Charging and remote-control plugs meet a rail cart behind a small hatch, and a bracket there must hold both sockets; one per cart, 40 a year. It hangs from the underside of a steel flange, which is the datum for heights; u counts sideways from its middle. The hatch's opening spans u = -135 to 165 and starts at the flange's level. Both sockets are centred 98 below the flange. The charging socket, at u = -40, has a 102 x 40 flange with M6 screws 42 to either side, and two 9 mm leads behind it, 28 apart, with a 7 mm pilot lead between them. The control socket, at u = 55, has an M20 x 1 barrel and a nut. Allow 200 N of push on a plug.

Hands and plugs are the only load. A push of 200 N acts 98 below the weld, and a plate 200 wide and 6 thick sees 16 MPa from it. The 6 mm of S235 is there for the M6 threads, which get six turns.

The plate is 200 x 170, welded on by its top edge, and stays inside the hatch's opening on both sides. Its two lower corners have a radius of 10, because people reach in here.

The charging socket sits on the front face, so behind it the plate only needs a window for the leads: 44 x 24, which passes all three and leaves metal for the tapped holes at u = -82 and 2. The control socket's barrel goes through a 20.5 hole and its nut clamps from behind. Outline and openings are laser cut; the two threads are drilled and tapped before welding.

CAD program (build123d, mm):

```python
"""Socket plate."""

from build123d import *

HATCH_TOP = 438
SOCKET_Z = 340
SOCKET_PLATE = (200, 170, 6)
CHARGE_U, PENDANT_U, CHARGE_LEAD, PENDANT_HOLE = -40, 55, (44, 24), 20.5
HANGING = (Align.CENTER, Align.MAX)
CUT = Mode.SUBTRACT


def hanging_plate(sizes):
    """A bracket that is welded on by its top edge."""
    with BuildSketch() as face:
        Rectangle(sizes[0], sizes[1], align=HANGING)
        fillet(face.vertices().group_by(Axis.Y)[0], 10)
    return face.sketch


SOCKET_PLATE_TAPS = [(CHARGE_U + u, SOCKET_Z - HATCH_TOP, 6) for u in (-42, 42)]

with BuildPart() as plate:
    with BuildSketch():
        add(hanging_plate(SOCKET_PLATE))
        with Locations((CHARGE_U, SOCKET_Z - HATCH_TOP)):
            RectangleRounded(*CHARGE_LEAD, 6, mode=CUT)
        with Locations((PENDANT_U, SOCKET_Z - HATCH_TOP)):
            Circle(PENDANT_HOLE / 2, mode=CUT)
        with Locations(*[tap[:2] for tap in SOCKET_PLATE_TAPS]):
            Circle(3, mode=CUT)
    extrude(amount=-SOCKET_PLATE[2])

result = plate.part
```
